This body turns at the end of a robot's forearm and carries the tilting fork. Datum: where roll axis z and tilt axis x cross.
- Roll reducer's output at z −232: spigot 150, eight M8 on 136, 8 mm hole at x 68.
- Tilt reducer's output at x 46: spigot 96; its eight M8 screws, on 78, thread into this body in two groups of four. Its 8 mm dowel stands out 6 at z −39.
- At x −50 a shaft sleeve enters, 40 mm wide and 19 long, with four M4 on 49.
- To set the axes to zero, a 6 mm pin goes along z at y 86, through the roll reducer's case into the forearm, and another along x at z −49, through the cheek at x −53.
- Fork cheeks pass at x ±53; the fork's bridge, 76 thick, swings 58 from the tilt axis, 123° each way from +z.
- A 25 mm shaft on z has bearings 47 × 12 at z −227 and −69 (lower faces), and a 42 × 7 seal below the upper one.
- Mitre gears up to 59 mm across mesh at the datum, in grease. Their mesh is gauged after assembly.
- Bending 800 N·m, twist 700 N·m; 400 a year.

The fork leaves a slim space, so the body is a round knuckle, 110 mm in diameter and 100 wide, on a neck. It clears cheeks and bridge by 3 mm each.

It rides at the arm's end, so it is aluminium A356, sand-cast lying on one core that forms the shaft's way. The neck is 78 mm outside and 50 mm inside. Its modulus of about 38,700 mm³ turns 800 N·m into 21 MPa.

The crown is milled flat at 41 mm and opened by a 62 mm well. The 59 mm gear and the upper bearing go in there, the mesh is gauged through it, and a cap then closes it in the 17 mm left under the bridge. The lower bearing goes in from the root.

The root flange is 160 mm across and 17 thick. A hole at x 68 takes a pin for clocking. Two ports in the knuckle let grease in and out.

The model, in build123d:

```python
"""Wrist body."""

import math
from collections import namedtuple
from functools import cache
from build123d import *

FOREARM_L = 975
STOCK = 3  # on cast faces that are machined
DRAFT = math.tan(math.radians(1.5))
SLIP = 0.04
PRESS = 0.01
LEAD_IN = 0.5
PITCH = {3: 0.5, 4: 0.7, 5: 0.8, 6: 1, 8: 1.25, 10: 1.5, 12: 1.75, 16: 2, 20: 2.5}
TAP_DRILL = {3: 2.5, 4: 3.3, 5: 4.2, 6: 5, 8: 6.8, 10: 8.5, 12: 10.2, 16: 14, 20: 17.5}
CLEAR = {3: 3.4, 4: 4.5, 5: 5.5, 6: 6.6, 8: 9, 10: 11, 12: 13.5, 16: 17.5, 20: 22}
TOE_SLOPE = 30  # degrees, of the side "toe", which this part doesn't use
SIDES = {"+X": ((1, 0, 0), (0, 0, 1)), "-X": ((-1, 0, 0), (0, 0, 1)), "+Y": ((0, 1, 0), (1, 0, 0)),
         "-Y": ((0, -1, 0), (1, 0, 0)), "+Z": ((0, 0, 1), (1, 0, 0)), "-Z": ((0, 0, -1), (1, 0, 0)),
         "toe": ((0, *polar(1, 90 + TOE_SLOPE)), (1, 0, 0))}


def facing(side, at=(0, 0, 0)):
    """The plane through a point that looks to one side."""
    return Plane(Vector(at), x_dir=SIDES[side][1], z_dir=SIDES[side][0])


def spots(side, at, offsets):
    return [facing(side, at).from_local_coords((u, v, 0)) for u, v in offsets]


def circle_of(side, at, pcd, count, start=None):
    """A bolt circle; it starts half a pitch off the plane's x."""
    start = 180 / count if start is None else start
    return spots(side, at, [polar(pcd / 2, start + 360 * k / count) for k in range(count)])


def turns(corners):
    """Each corner (u, v) as its point, and each (u, v, radius) as the start, middle and end of its arc."""
    points, out = [Vector(*c[:2]) for c in corners], []
    for k, (corner, p) in enumerate(zip(corners, points)):
        if len(corner) < 3:
            out.append([p])
            continue
        a, b, r = (points[k - 1] - p).normalized(), (points[(k + 1) % len(points)] - p).normalized(), corner[2]
        half = math.radians(a.get_angle(b)) / 2
        out.append([p + a * r / math.tan(half), p + (a + b).normalized() * (r / math.sin(half) - r), p + b * r / math.tan(half)])
    return out


def rounded(corners):
    """A polygon through (u, v) or (u, v, corner radius)."""
    arcs, edges = turns(corners), []
    for arc, after in zip(arcs, arcs[1:] + arcs[:1]):
        edges += [Edge.make_three_point_arc(*arc)] if len(arc) > 1 else []
        edges.append(Edge.make_line(arc[-1], after[0]))
    return Face(Wire(edges))


def slab(u0, u1, v0, v1, radius, inset=0):
    u0, u1, v0, v1, r = u0 + inset, u1 - inset, v0 + inset, v1 - inset, radius - inset
    return rounded([(u0, v0, r), (u1, v0, r), (u1, v1, r), (u0, v1, r)])


def spun(profile, plane=Plane.XY):
    """A body of revolution about the plane's normal, through (r, z) or (r, z, corner radius)."""
    return Solid.revolve(Plane.XZ * rounded(profile), 360, Axis.Z).moved(plane.location)


def lofted(sections, first=0, last=0, ruled=True):
    """A loft, with a radius on the edge of its first and of its last face."""
    with BuildPart() as body:
        loft(sections, ruled=ruled)
        for section, radius in ((sections[0], first), (sections[-1], last)):
            if radius:
                fillet(min(body.faces(), key=lambda f: (f.center() - section.center()).length).edges(), radius)
    return body.part


def blend(radius, above=-math.inf):
    """Rounds the inside corners that the last addition made."""
    fillet([e for e in edges(Select.NEW) if e.center().Z > above], radius)


def gable(side, at):
    """Gives one end of the part that is being built its draft, to both sides of a parting at y = 0."""
    for way in (-1, 1):
        split(bisect_by=Plane(at, z_dir=facing(side).z_dir + (0, way * DRAFT, 0)), keep=Keep.BOTTOM)


Seat = namedtuple("Seat", "name side points d depth open rise lead", defaults=(0, 0, STOCK, 0))  # round face or bore; open: diameter already free
Pocket = namedtuple("Pocket", "name side points u v radius depth rise", defaults=(0,))
Flat = namedtuple("Flat", "name side points u v rise")
Drilled = namedtuple("Drilled", "name side points d depth")
Reamed = namedtuple("Reamed", "name side points d depth lead", defaults=(0,))
Tapped = namedtuple("Tapped", "name side points d depth fine", defaults=(0,))  # fine: the pitch, if it isn't coarse
PLUG_D = 10
PLUG_PITCH = 1


def port(side, points, wall):
    """Grease ports through a wall"""
    return Tapped("grease port", side, points, PLUG_D, wall + 3 * PLUG_PITCH, PLUG_PITCH)


def tap_sizes(cut):
    """The pitch and the drill of a tapped hole."""
    return (cut.fine, cut.d - cut.fine) if cut.fine else (PITCH[cut.d], TAP_DRILL[cut.d])


def cutter(cut):
    """What one feature takes away, with its mouth at the origin."""
    if isinstance(cut, Flat):
        return Solid.make_box(cut.u, cut.v, cut.rise + 1, Plane((-cut.u / 2, -cut.v / 2, 0)))
    if isinstance(cut, Pocket):
        with BuildPart() as pocket:
            with BuildSketch(Plane.XY.offset(-cut.depth)):
                SlotOverall(cut.u, cut.v) if 2 * cut.radius == cut.v else RectangleRounded(cut.u, cut.v, cut.radius)
            extrude(amount=cut.depth + cut.rise + 1)
        return pocket.part
    r, low, top = cut.d / 2, -cut.depth, getattr(cut, "rise", 0) + 1
    if isinstance(cut, Tapped):
        pitch, drill = tap_sizes(cut)
        core, floor = drill / 2, low - 3 * pitch
        return spun([(0, floor), (core, floor), (core, low), (r, low), (r, top), (0, top)])
    if lead := getattr(cut, "lead", 0):
        low = low or -2 * lead
        return spun([(0, low - 0.6 * r * isinstance(cut, Reamed)), (r, low), (r, -lead), (r + lead + 0.2, 0.2), (r + lead + 0.2, top), (0, top)])
    return spun([(0, low), (r, low), (r, top), (0, top)])


def machine(cuts):
    """Cuts the features out of the part that is being built."""
    tools = [tool.moved(facing(cut.side, p).location) for cut, tool in zip(cuts, map(cutter, cuts)) for p in cut.points]
    if tools:
        add(tools, mode=Mode.SUBTRACT)


def bore(name, side, at, d, depth, free=0):
    """A fitting bore with a lead-in, in a face that is already machined."""
    return Seat(name, side, at if isinstance(at, list) else [at], d, depth, free, 0, LEAD_IN)


Key = namedtuple("Key", "w h length in_shaft in_hub")  # DIN 6885; the two below are of its low form
GEAR_5_KEY, MITRE_KEY = (Key(8, 5, length, 3.1, 2) for length in (14, 18))


def ring(d0, d1, z0, z1):
    return spun([(d0 / 2, z0), (d1 / 2, z0), (d1 / 2, z1), (d0 / 2, z1)])


Ring = namedtuple("Ring", "pcd count m")
Reducer = namedtuple("Reducer", "flange thick body below above out out_z input case_bolts out_bolts out_seal tail", defaults=(0, 0))  # tail: of the carrier, behind the case
REDUCER_4 = Reducer(190, 42, 148, 22, 42, 150, 48, 58, Ring(172, 12, 6), Ring(136, 8, 8), 88)
REDUCER_5 = Reducer(160, 12, 122, 13, 36, 96, 44, 42, Ring(144, 12, 6), Ring(78, 12, 8), 60)
REDUCER_6 = Reducer(133, 16, 113, 11, 37, 94, 40, 24, Ring(123, 16, 5), Ring(78, 12, 6), 60, 11)
SEAT_4_OVER = 0.08  # reducer 4's seats are milled in aluminium, to F8; its shafts reach 500 and more to their next bearing
DOWEL_D = 8
DOWEL_L = 16
DOWEL_OUT = 6
SLOT_OVER = 2
DOWEL_6_D = 5
ZERO_PIN_D = 6
ZERO_4 = (0, REDUCER_4.case_bolts.pcd / 2)
TUBE_5_D = 25


def bolts(side, at, bolt_ring):
    return circle_of(side, at, bolt_ring.pcd, bolt_ring.count)


def carrier_5_bolts(side, at):
    """Two groups of four, so that their threads stay clear of the wrist's gear well."""
    return [p for p in bolts(side, at, REDUCER_5.out_bolts) if abs(p.Y) > REDUCER_5.out_bolts.pcd / 4]


def dowel_of(unit):
    """The diameter of the dowel that clocks a carrier, and how far it stands off the axis."""
    return DOWEL_6_D if unit is REDUCER_6 else DOWEL_D, unit.out_bolts.pcd / (-2 if unit is REDUCER_5 else 2)


def dowel_spot(side, at, reducer):
    return spots(side, at, [(dowel_of(reducer)[1], 0)])


def dowel_slot(name, side, points, d=DOWEL_D):
    """The pilot centres and the dowel only clocks, so its slot is close across and runs toward the axis"""
    return Pocket(name, side, points, d + SLOT_OVER, d + SLIP, (d + SLIP) / 2, DOWEL_OUT + 1)


Mitre = namedtuple("Mitre", "module teeth face bore hub back key")
LARGE_MITRE = Mitre(2, 28, 9, TUBE_5_D, 40, 56, MITRE_KEY)
BEARINGS = {"6001": (12, 28, 8), "6005": (25, 47, 12), "6801": (12, 21, 5), "6805": (25, 37, 7), "6809": (45, 58, 7), "6812": (60, 78, 10)}
NECK_LIP = (25, 42, 7)
TUBE_SHIM = (25, 32, 1)
FOREARM_END = 695
WRIST_ROOT, WRIST_FLANGE_D, WRIST_FLANGE_TOP = -235, 160, -218
WRIST_NECK = [(56, -213, 6), (39, -178, 50), (39, -30)]  # r, z
KNUCKLE_R, KNUCKLE_HALF_W, KNUCKLE_TOP = 55, 50, 41


@cache
def wrist_skin():
    r, w = WRIST_FLANGE_D / 2, KNUCKLE_HALF_W
    with BuildPart() as body:
        add(spun([(0, -w - 4), (KNUCKLE_R, -w - 4, 6), (KNUCKLE_R, w + 4, 6), (0, w + 4)], facing("+X")))
        for side, at in (("+X", (w + 3.5, 0, 0)), ("-X", (-w - 3.5, 0, 0)), ("+Z", (0, 0, KNUCKLE_TOP + STOCK))):
            gable(side, at)
        add(spun([(0, WRIST_ROOT - 5), (r, WRIST_ROOT - 5), (r, WRIST_FLANGE_TOP + 1, 3), *WRIST_NECK, (0, -30)]))
        blend(8)
        add(lofted([Plane.XZ.offset(-y) * slab(-10, 10, WRIST_ROOT - 8, WRIST_FLANGE_TOP - 1, 3, inset) for y, inset in ((r - 4, 0), (ZERO_4[1] + 8, 1))]))  # lug for the zero pin
        gable("-Z", (0, 0, WRIST_ROOT - 3.5))
    return body.part


def wrist_room():
    """The way of the shafts through the neck"""
    return spun([(0, WRIST_ROOT - 41), (20, WRIST_ROOT - 40), (20, -207), (25, -195, 10), (25, -96, 5), (18, -84), (18, KNUCKLE_R + 35), (0, KNUCKLE_R + 36)])


RIGHT_FACE = 78
NECK_BEARING_TOP = -LARGE_MITRE.back - TUBE_SHIM[2]
NECK_BEARING_Z = NECK_BEARING_TOP - BEARINGS["6005"][2]
ROOT_BEARING_Z = FOREARM_END + REDUCER_4.out_z + 5
NECK_LIP_Z = NECK_BEARING_Z - NECK_LIP[2] - 3
CARRIER_4_Z = FOREARM_END + REDUCER_4.out_z - FOREARM_L
REDUCER_5_X = RIGHT_FACE + REDUCER_5.thick
CARRIER_5_X = REDUCER_5_X - REDUCER_5.out_z
WRIST_CAP_D, ZERO_5 = 62, -49
WRIST_PIN = dowel_spot("-Z", (0, 0, CARRIER_4_Z), REDUCER_4)  # pressed into the wrist, since no anvil can back the carrier of the sealed reducer 4
WRIST_PORTS = [port(side, [(0, way * KNUCKLE_R, 0)], KNUCKLE_R - WRIST_CAP_D / 2) for side, way in (("+Y", 1), ("-Y", -1))]  # in and out, for the mitre gears
CARTRIDGE_D = 40
CARTRIDGE_BOLTS = Ring(49, 4, 4)
WRIST_CUTS = [
    *WRIST_PORTS,
    Seat("root face", "-Z", [(0, 0, WRIST_ROOT)], REDUCER_4.flange + 4, 0, 36, 4),
    bore("carrier pilot", "-Z", (0, 0, WRIST_ROOT), REDUCER_4.out + SEAT_4_OVER, CARRIER_4_Z - WRIST_ROOT, 36),
    bore("root bearing", "-Z", (0, 0, CARRIER_4_Z), BEARINGS["6005"][1] - PRESS, ROOT_BEARING_Z + BEARINGS["6005"][2] - FOREARM_L - CARRIER_4_Z, 36),
    Reamed("zero pin", "-Z", [(*ZERO_4, WRIST_ROOT)], ZERO_PIN_D, WRIST_FLANGE_TOP - WRIST_ROOT + 1),
    Drilled("carrier bolts", "-Z", bolts("-Z", (0, 0, CARRIER_4_Z), REDUCER_4.out_bolts), CLEAR[8], 20),
    Reamed("diamond pin", "-Z", WRIST_PIN, DOWEL_D, DOWEL_L - DOWEL_OUT + LEAD_IN),
    Flat("crown", "+Z", [(0, 0, KNUCKLE_TOP)], 2 * KNUCKLE_HALF_W + 10, 76, STOCK),
    bore("gear well", "+Z", (0, 0, KNUCKLE_TOP), WRIST_CAP_D, KNUCKLE_TOP + 35, 34),
    bore("bearing seat", "+Z", (0, 0, -35), BEARINGS["6005"][1] + PRESS, -35 - NECK_BEARING_Z, 34),
    bore("seal seat", "+Z", (0, 0, NECK_BEARING_Z), NECK_LIP[1], NECK_BEARING_Z - NECK_LIP_Z, 34),
    Seat("right face", "+X", [(KNUCKLE_HALF_W, 0, 0)], 2 * KNUCKLE_R + 4, 0, 0, 4),
    bore("carrier 5 pilot", "+X", (KNUCKLE_HALF_W, 0, 0), REDUCER_5.out, KNUCKLE_HALF_W - CARRIER_5_X),
    Seat("gear way", "+X", [(CARRIER_5_X, 0, 0)], 61, 30, 0, 0),
    Tapped("carrier 5", "+X", carrier_5_bolts("+X", (CARRIER_5_X, 0, 0)), 8, 17),
    dowel_slot("dowel slot", "+X", dowel_spot("+X", (CARRIER_5_X, 0, 0), REDUCER_5)),
    Seat("left face", "-X", [(-KNUCKLE_HALF_W, 0, 0)], 2 * KNUCKLE_R + 4, 0, 0, 4),
    Reamed("zero pin", "-X", [(-KNUCKLE_HALF_W, 0, ZERO_5)], ZERO_PIN_D, 8),
    bore("cartridge", "-X", (-KNUCKLE_HALF_W, 0, 0), CARTRIDGE_D, 30),
    Tapped("cartridge", "-X", bolts("-X", (-KNUCKLE_HALF_W, 0, 0), CARTRIDGE_BOLTS), 4, 10)]
WRIST_NECK_D = 118  # the face for the washers ends here

with BuildPart() as body:
    add(wrist_skin())
    add(wrist_room(), mode=Mode.SUBTRACT)
    add(ring(WRIST_NECK_D, 180, WRIST_FLANGE_TOP, WRIST_FLANGE_TOP + 8), mode=Mode.SUBTRACT)
    machine(WRIST_CUTS)

result = body.part
```
